- Job: the wheel that presses a bundle of bags in a robot's gripper. It carries a rubber tyre on the outside and a one-way clutch in the middle.
- Tyre: 68 mm inside, 74 mm outside, 22 mm wide, glued on.
- Clutch: a drawn steel sleeve 18 mm across and 26 mm long, which must be gripped firmly over its length. It locks up to 12 Nm.
- Room along the axle: 28 mm between two fixed faces.
- Load: 450 N inward on the tyre. A friction of 0.4 makes that 6.7 Nm of torque.
- It sits far out on the wrist, where every gram counts.
- 5,000 a year, dusty air.

The rim is 67.9 mm across, which leaves 0.05 mm all round for the tyre's glue, and 22 mm wide like the tyre. The clutch is longer, so a 28 mm hub stands out 2 mm on each side. At 26 mm in all, the wheel keeps 1 mm from either fixed face. The bore is 17.96 mm, for a press fit of 0.04 mm on the sleeve.

6061 is light and still stiff enough to hold that fit. A solid disc would weigh about 200 g. Five windows take out some 95 g and leave spokes about 5.5 mm wide. One spoke under the full 450 N carries 450 / (5.5 x 22) = 3.7 MPa. The rim keeps at least 3.7 mm.

The body is turned, then the windows are milled right through. Most of their corners have a 3.2 mm radius, so that a 6 mm cutter can follow them. Anodising protects the surface.

The model, in build123d:

```python
"""Roller."""

import math
from dataclasses import dataclass
from build123d import *

ADD = Mode.ADD
CUT = Mode.SUBTRACT
LEAD = 0.5  # lead-in chamfer of bores, spigots and shaft ends
TIGHT = 0.02


def way(frame, toward):
    return [round(v, 6) for v in (frame * Pos(toward)).position - frame.position]


def corners(points):
    """Each corner (u, v[, radius]) of an outline, with the directions into and out of it."""
    spots = [Vector(*p[:2]) for p in points]
    for k, p in enumerate(points):
        yield spots[k], (spots[k] - spots[k - 1]).normalized(), (spots[(k + 1) % len(spots)] - spots[k]).normalized(), p[2] if len(p) > 2 else 0


def sketch(plane, points, smooth=False):
    """A face inside lines and corner arcs, or inside one closed spline."""
    if smooth:
        spots = [Vector(*p[:2]) for p in points]
        return plane * Face(Wire([Edge.make_spline(spots, periodic=True, parameters=list(range(len(spots) + 1)))]))
    arcs = []
    for at, a, b, r in corners(points):
        half = math.acos(max(-1, min(1, a.dot(b)))) / 2
        arcs.append((at - a * (r * math.tan(half)), at + (b - a).normalized() * (r / math.cos(half) - r), at + b * (r * math.tan(half))) if r else (at,))
    edges = []
    for arc, following in zip(arcs, [*arcs[1:], arcs[0]]):
        if len(arc) == 3:
            edges.append(Edge.make_three_point_arc(*arc))
        if (following[0] - arc[-1]).length > 1e-6:
            edges.append(Edge.make_line(arc[-1], following[0]))
    return plane * Face(Wire(edges))


def spin(plane, profile, mode=ADD):
    """A revolve of (radius, height) points about the plane's normal."""
    revolve(sketch(Plane(plane.origin, plane.x_dir, -plane.y_dir), profile), Axis(plane.origin, plane.z_dir), mode=mode)


@dataclass
class Turned:
    """A turned shape. outer and bore read along the axis: height, diameter, height, diameter, ..., height."""
    outer: tuple
    bore: tuple = ()
    plane: Plane = None
    edge: float = LEAD

    def line(self, inside=False):
        """(radius, height) points of the outside or the bore, every open edge chamfered."""
        row, way = (self.bore, -1) if inside else (self.outer, 1)
        if not row:
            return [(0, self.outer[0]), (0, self.outer[-1])]
        heights, radii, points = row[::2], [d / 2 for d in row[1::2]], []
        for k, r in enumerate(radii):
            first, last = (min(self.edge, (r - radii[n]) * way) if 0 <= n < len(radii) else self.edge for n in (k - 1, k + 1))
            points += [(r - way * first, heights[k]), (r, heights[k] + first)] if first > 0 else [(r, heights[k])]
            points += [(r, heights[k + 1] - last), (r - way * last, heights[k + 1])] if last > 0 else [(r, heights[k + 1])]
        return [at for k, at in enumerate(points) if math.dist(at, points[k - 1]) > 1e-6]


def turn(shape):
    spin(shape.plane or Plane.XY, shape.line() + shape.line(True)[::-1])


@dataclass
class Pocket:
    """A milled face: all that stands up to height over the outline goes. open: nothing stands beside it."""
    plane: Plane
    points: list
    height: float
    open: bool = False
    through: bool = False

    def solids(self):
        return [Solid.extrude(sketch(self.plane, self.points), self.plane.z_dir * self.height)]


def listed(features):
    return [one for feature in features for one in (feature if isinstance(feature, list) else [feature])]


def machine(*features):
    for feature in listed(features):
        add(feature.solids(), mode=CUT, clean=False)


def make_round(shape, *cuts):
    with BuildPart() as p:
        turn(shape)
        machine(*cuts)
    return p.part


ROLLER_D = 74
TYRE_T = 3
ROLLER_HALF = 11
CLUTCH_D = 18
CLUTCH_W = 26
ROLLER = Turned((-CLUTCH_W / 2, 28, -ROLLER_HALF, ROLLER_D - 2 * TYRE_T - 0.1, ROLLER_HALF, 28, CLUTCH_W / 2), (-CLUTCH_W / 2, CLUTCH_D - 2 * TIGHT, CLUTCH_W / 2))
ROLLER_WINDOWS = [Pocket(Plane(Rot(0, 0, angle)).offset(-ROLLER_HALF), [(15, -7.5, 3.2), (25.5, -15, 3.2), (32, 0, 20), (25.5, 15, 3.2), (15, 7.5, 3.2)], 2 * ROLLER_HALF, through=True) for angle in range(66, 426, 72)]

result = make_round(ROLLER, ROLLER_WINDOWS)
```
